Under the drone's nose hang a camera, an obstacle radar and two spotlights. One bracket should carry them all; 600 a year.

Datum: the belly's underside, midway between two M4 threads at y ±42; x forward, z up. The belly plate ends at x 18.

The units' backs share the plane x 18. Each takes two M3 screws from behind:
- camera mount: z -37.5, y ±24
- radar: z -80.5, y ±24, 72 mm wide, 22 mm deep
- spotlights: 27 mm across, 32 mm long, at y ±76, z -86.5, screws 7 mm either side

Leads go aft: at y 0 behind camera and radar, and 8 mm above each spotlight's centre. The landing legs lean outward; their nearest edge runs from (-52, ±60, 0) to (70, ±117, -114.5).

The units weigh 130 g together. Allow a 20 N knock at the lower edge. Radar and lamps will meet crops and stubble.

Everything mounts on one plane, so the bracket is a 3 mm plate with a pad at its top, injection moulded in glass-filled nylon. The tool parts on the plate's back, and one slide forms the pad and its two holes.

A knock of 20 N from the front at the guards' lower edge, 104.5 mm down, gives 2.1 N m. The pad's rear edge lies 8 mm behind the screws, so they share about 260 N of pull. A plain plate would bend at that corner, so two cheeks, 2.5 mm thick, run down behind it from the pad almost to the lower edge, with short webs in front.

Guards stand 24 mm forward on each side of the radar, 1 mm clear of it and 2 mm deeper, and take the brush of the crop. Pockets, open in front, lighten them. A 15 mm deep hood over each spotlight would leave the lamp's underside and its front 17 mm bare to the stubble. So each hood reaches 34 mm forward, 2 mm past the lamp, and goes all round it: from the guard over the lamp, down its outside and back under it to the guard, 1 mm clear outside and below. Ahead of the guard, a wall closes the inner side too. The hood is 2.5 mm thick at the plate and, with its draft, 1.7 mm at the front; the lamp goes in from there. The plate's lower edge comes down to z -104 under the lamps to carry it. The hoods end 12 mm ahead of the radar's face, but 77° off its axis, so they take little of its view. The hoods end at y ±93 and the plate at ±94, with their upper corners cut off to clear the leaning legs.

The part in CadQuery (millimetres):

```python
"""Sensor bracket. A plate that hangs from the belly between two cheeks, with guards, cored from the front, beside the radar and a braced hood round each spotlight. The brief's datum lies at (374, 0, 268.5)."""

import math
import cadquery as cq

SIDES = (1, -1)  # left, right
CORNERS = ((-1, -1), (1, -1), (1, 1), (-1, 1))
CLEAR = {3: 3.4, 4: 4.5, 5: 5.5, 6: 6.6}
RIB_DRAFT = 0.6
ARM_Z = 295
FRAME_H = 50
PLATE_T = 1.5
FRAME_LOW = ARM_Z - FRAME_H / 2
BELLY_Z = FRAME_LOW - PLATE_T
BEAM_SCREW_X = 42
CROSS_BEAM_X = (-191, 74, 374)
BAR_X, BAR_T, BAR_Y, BAR_Z, BAR_CHEEK_Y, BAR_WALL = 392, 3, 93, (170, 203), 52, 2.5
GUARD_Y, GUARD_Z, GUARD_L, GUARD_WINDOWS, HOOD_L, HOOD_LOW = (37, 54), (164, 203), 24, ((167, 181), (185, 199)), 34, 165  # HOOD_LOW: the hoods' underside, below the lamps
SPOT_Y = 76
SPOT_Z = 182
CAMERA_Z = 231
OBSTACLE_Z = 188
SENSOR_SCREW_Y, SENSOR_WIRE_HOLE, SPOT_WIRE, SPOT_SCREW = 24, 6, 8, 7
SENSOR_SCREWS = [(SENSOR_SCREW_Y, CAMERA_Z), (SENSOR_SCREW_Y, OBSTACLE_Z), (SPOT_Y - SPOT_SCREW, SPOT_Z), (SPOT_Y + SPOT_SCREW, SPOT_Z)]


def taper(length, draft=RIB_DRAFT):
    """What a moulded wall leans over this length."""
    return length * math.tan(math.radians(draft))


def rectangle(xs, ys):
    return [(xs[i > 0], ys[j > 0]) for i, j in CORNERS]


def drawn(points, x, depth, radius=0):
    """A moulded rib, boss or pocket: an outline that narrows from its plane on."""
    lean = taper(abs(depth))
    start = cq.Wire.makePolygon([cq.Vector(x, y, z) for y, z in points], close=True)
    end = start.translate(cq.Vector(depth, 0, 0)).offset2D(-lean, "intersection")[0]
    if radius:
        start = start.fillet2D(radius, start.Vertices())
        end = end.fillet2D(radius - lean, end.Vertices())
    return cq.Workplane(obj=cq.Solid.makeLoft([start, end], True))


def bracket_seat(x):
    """The z of the drafted underside of the bracket's top pad."""
    return BELLY_Z - BAR_T + taper(CROSS_BEAM_X[2] - x)


back, pad, (low, top), (inner, outer) = BAR_X - BAR_T, CROSS_BEAM_X[2] - 8, BAR_Z, GUARD_Y
hood = top - BAR_WALL


def web(corners, y, width=BAR_WALL):
    """A flat web, seen from the side, that thins away from the plate's back."""
    left, right = [
        [cq.Vector(x, y + face * (width / 2 - taper(abs(x - back))), z) for x, z in corners]
        for face in SIDES
    ]
    rim = [[left[i - 1], left[i], right[i], right[i - 1]] for i in range(len(corners))]
    faces = [cq.Face.makeFromWires(cq.Wire.makePolygon(points, close=True)) for points in (left, right, *rim)]
    return cq.Workplane(obj=cq.Solid.makeSolid(cq.Shell.makeShell(faces)))


# plate and top pad
half = [(BAR_CHEEK_Y + 1, BELLY_Z), (BAR_CHEEK_Y + 1, top + 14), (BAR_CHEEK_Y + 16, top + 1), (BAR_Y - 5, top + 1), (BAR_Y + 1, top - 5), (BAR_Y + 1, HOOD_LOW + 5.5), (BAR_Y - 5, HOOD_LOW - 0.5), (outer - 3, HOOD_LOW - 0.5), (outer - 3, low)]
bracket = (
    cq.Workplane("YZ", origin=(back, 0, 0))
    .polyline([*half, *((-y, z) for y, z in half[::-1])])
    .close()
    .extrude(BAR_T)
    .union(web([(pad, BELLY_Z), (back, BELLY_Z), (back, bracket_seat(back)), (pad, bracket_seat(pad))], 0, 2 * BAR_CHEEK_Y + 1))
)

# cheeks, guard and hood of the left side, mirrored to the right
cheek = BAR_CHEEK_Y - BAR_WALL / 2
rear_web = web([(pad, BELLY_Z - 1), (back, BELLY_Z - 1), (back, low + 4), (back - 8, top)], cheek)
front_web = web([(BAR_X, BELLY_Z - 14), (BAR_X + GUARD_L - 2, top - 1), (BAR_X, top - 1)], cheek)

guard = drawn(rectangle(GUARD_Y, GUARD_Z), back, BAR_T + GUARD_L, 2)
for zs in GUARD_WINDOWS:
    guard = guard.cut(drawn(rectangle((inner + 3.5, outer - 3.5), zs), BAR_X + GUARD_L, -GUARD_L, 2))

shell = [(outer - 3, hood - 0.5), (BAR_Y - 6, hood - 0.5), (BAR_Y - BAR_WALL, hood - 4), (BAR_Y - BAR_WALL, HOOD_LOW + BAR_WALL + 3.5), (BAR_Y - 6, HOOD_LOW + BAR_WALL), (outer - 3, HOOD_LOW + BAR_WALL),
         (outer - 3, HOOD_LOW), (BAR_Y - 5, HOOD_LOW), (BAR_Y, HOOD_LOW + 5), (BAR_Y, top - 5.5), (BAR_Y - 5, top - 0.5), (outer - 3, top - 0.5)]
hood_shell = drawn(shell, back, BAR_T + HOOD_L)
hood_wall = drawn(rectangle((outer - BAR_WALL - 0.2, outer - 0.2), (HOOD_LOW + 1, top - 1.5)), back, BAR_T + HOOD_L)  # closes the hood ahead of the guard

for feature in (rear_web, front_web, guard, hood_shell, hood_wall):
    bracket = bracket.union(feature).union(feature.mirror("XZ"))

# screw and wire holes
front = cq.Workplane("YZ", origin=(back, 0, 0))
belly = cq.Workplane("XY", origin=(CROSS_BEAM_X[2], 0, BELLY_Z))
screws = front.pushPoints([(side * y, z) for side in SIDES for y, z in SENSOR_SCREWS]).circle(CLEAR[3] / 2).extrude(BAR_T)
spot_wires = front.pushPoints([(side * SPOT_Y, SPOT_Z + SPOT_WIRE) for side in SIDES]).circle(SENSOR_WIRE_HOLE / 2).extrude(BAR_T)
sensor_wires = (
    cq.Workplane("YZ", origin=(back, 0, 0))
    .pushPoints([(0, CAMERA_Z), (0, OBSTACLE_Z)])
    .circle(SENSOR_WIRE_HOLE)
    .extrude(BAR_T)
)
beam_screws = belly.pushPoints([(0, side * BEAM_SCREW_X) for side in SIDES]).circle(CLEAR[4] / 2).extrude(-(BAR_T + 1))

result = bracket.cut(screws).cut(spot_wires).cut(sensor_wires).cut(beam_screws)
```
